At the outer end of each outer wing panel of a drone, a rib closes the box between the skins and carries the elevon's last hinge bearing. Measured aft of the centre wing's leading edge and up from the chord plane, the section there runs from 35 to 421 mm. A 33.8 mm spar tube passes at (143, 12). A 3 mm rear spar, swept 3.5 degrees, ends in a tenon 16 mm high at 277.7 mm. The bearing, 12 mm in diameter and 3 mm wide, sits at (309.7, 0) and gets about 10 N from the elevon. On the outboard face a 20 mm square compass is bonded at (195, 7) on the port side, and a receiver's foot about 30 mm across at (97, 4.5) on the starboard side. Two leads up to 2.4 mm thick pass through the rib: the tip antenna's at about (250, 3), and that of the compass or receiver at about (238, 6). One pattern should serve both wings; 80 are needed a year.

All interfaces lie in one plane and the loads are small, so a flat plate does it. I cut it by laser from 3 mm plywood, which is as thick as the bearing is wide and bonds well to the skins. A flat plate also serves either wing as it is.

The outline lies 0.48 mm under the wing's faces, for skin and glue, and stops 20 mm short of the trailing edge, where the section gets too thin. The spar's hole has 0.15 mm of play. The slot for the tenon is 3.33 mm wide instead of 3.15, because the swept spar crosses the plate at an angle.

Two windows save weight, from 58 to 82 mm and from 222 to 266 mm. The rear one also lets both leads through. They leave solid ground on both sides of the spar for the receiver's foot and the compass.

The part in CadQuery (millimetres):

```python
"""Tip rib."""

import math
import cadquery as cq

SEAM = 935
TIP_SEAM = 1850
CHORD, TIP_LE, TIP_TE = 538, 40, 407
THICKNESS, CAMBER, CAMBER_END = 0.12, 0.3, 0.66  # share of the chord; slope of the camber line at the nose; share of the chord where the camber ends
SKIN = 0.4
BOND = 0.08
RIM = 0.08
BED = SKIN + BOND  # depth of all that is bonded under a skin
SLOT_PLAY = 0.15
SPAR_Y, SPAR_Z = 143, 12
OUTER_SPAR = (33.8, 32)  # telescoping carbon tube, outside and bore
PLY = 3
TIP_RIB_X = 1778.5
TENON = 16
WEB_AHEAD = 32
ELEVONS = {  # first and last x, y of the hinge at the first, its sweep, length of the rod
    "inner": (102, 876, 364, 0, 86),
    "outer": (989, 1775, 358, 3.5, 150),
}
BEARING = (12, 3)


def cos(degrees):
    return math.cos(math.radians(degrees))


def steps(a, b, count):
    return [a + (b - a) * k / count for k in range(count + 1)]


def plan(x):
    """y of the wing's leading and trailing edge."""
    t = max(0, (x - SEAM) / (TIP_SEAM - SEAM))
    return TIP_LE * (0.3 * t + 0.7 * t * t), CHORD + (TIP_TE - CHORD) * (0.6 * t + 0.4 * t * t)


def foil(chord, s, side):
    """A point of the wing section at s squared of the chord: camber in front, a symmetric wedge behind."""
    u = s * s
    camber = CAMBER * u * max(0, 1 - u / CAMBER_END) ** 2
    half = 5 * THICKNESS * (0.2969 * s - 0.126 * u - 0.3516 * u**2 + 0.2843 * u**3 - 0.1036 * u**4)
    return chord * u, chord * (camber + side * half) + side * (SKIN + RIM) * u


def under_face(edges, s, side, depth):
    """The point (y, z) that lies depth under the upper (side 1) or lower (-1) face, at s squared of the chord."""
    le, te = edges
    (y, z), (ya, za), (yb, zb) = (foil(te - le, s + e, side) for e in (0, -1e-5, 1e-5))
    run = math.hypot(yb - ya, zb - za)
    return le + y + side * depth * (zb - za) / run, z - side * depth * (yb - ya) / run


def chord_root(edges, y):
    return math.sqrt(min(max((y - edges[0]) / (edges[1] - edges[0]), 0), 1))


def contour(edges, side, depth=0.0, y0=-1e3, y1=1e3, count=22):
    """Points of one face between y0 and y1, depth under it."""
    return [under_face(edges, s, side, depth) for s in steps(chord_root(edges, y0), chord_root(edges, y1), count)]


def height(x, y, side, depth=0.0):
    return contour(plan(x), side, depth, y, y, 1)[0][1]


def hinge_y(name, x):
    first, _, y, sweep, _ = ELEVONS[name]
    return y - (x - first) * math.tan(math.radians(sweep))


def web_y(name, x):
    """y of the middle of the rear spar."""
    return hinge_y(name, x) - WEB_AHEAD / cos(ELEVONS[name][3])


def panel(x):
    return "inner" if x < SEAM else "outer"


def slot_width(name):
    """Of a mortise where a rib and the rear spar cross."""
    return PLY * (1 + math.tan(math.radians(ELEVONS[name][3]))) + SLOT_PLAY


def bearing_hole(x):
    return hinge_y(panel(x), x), 0, BEARING[0] + 0.1


x = TIP_RIB_X
mortise = TENON
windows = [(58, 82), (222, 266)]
holes = [bearing_hole(TIP_RIB_X)]

name, narrow = panel(x), x + PLY / 2
le, te = plan(narrow)


def run(side, depth, y0, y1):
    points = contour((le, te), side, depth, y0, y1)
    return [*points[:-1], (y1, points[-1][1])]


upper = run(1, BED, le, te - 20)
lower = run(-1, BED, le, te - 20)[::-1]
outline = (
    cq.Workplane("XY")
    .spline(upper, parameters=list(range(len(upper))))
    .lineTo(*lower[0])
    .spline(lower, parameters=list(range(len(lower))))
    .close()
    .val()
)

profile = (
    cq.Sketch()
    .face(outline)
    .push([(web_y(name, x), 0)])
    .rect(slot_width(name), mortise + SLOT_PLAY, mode="s")
    .reset()
)
for y0, y1 in windows:
    top = min(height(narrow, y, 1) for y in (y0 + 6, y1 - 6)) - BED - 6
    bottom = max(height(narrow, y, -1) for y in (y0 + 6, y1 - 6)) + BED + 6
    tall = int(top - bottom)
    radius = min(8, tall // 2 - 1)
    window = (
        cq.Workplane("XY")
        .center((y0 + y1) / 2, round((top + bottom) / 2))
        .rect(y1 - y0 - 2 * radius, tall - 2 * radius)
        .offset2D(radius)
        .val()
    )
    profile = profile.face(window, mode="s")
for y, z, d in [(SPAR_Y, SPAR_Z, OUTER_SPAR[0] + SLOT_PLAY), *holes]:
    profile = profile.push([(y, z)]).circle(d / 2, mode="s").reset()

result = cq.Workplane("YZ").placeSketch(profile).extrude(PLY / 2, both=True)
```
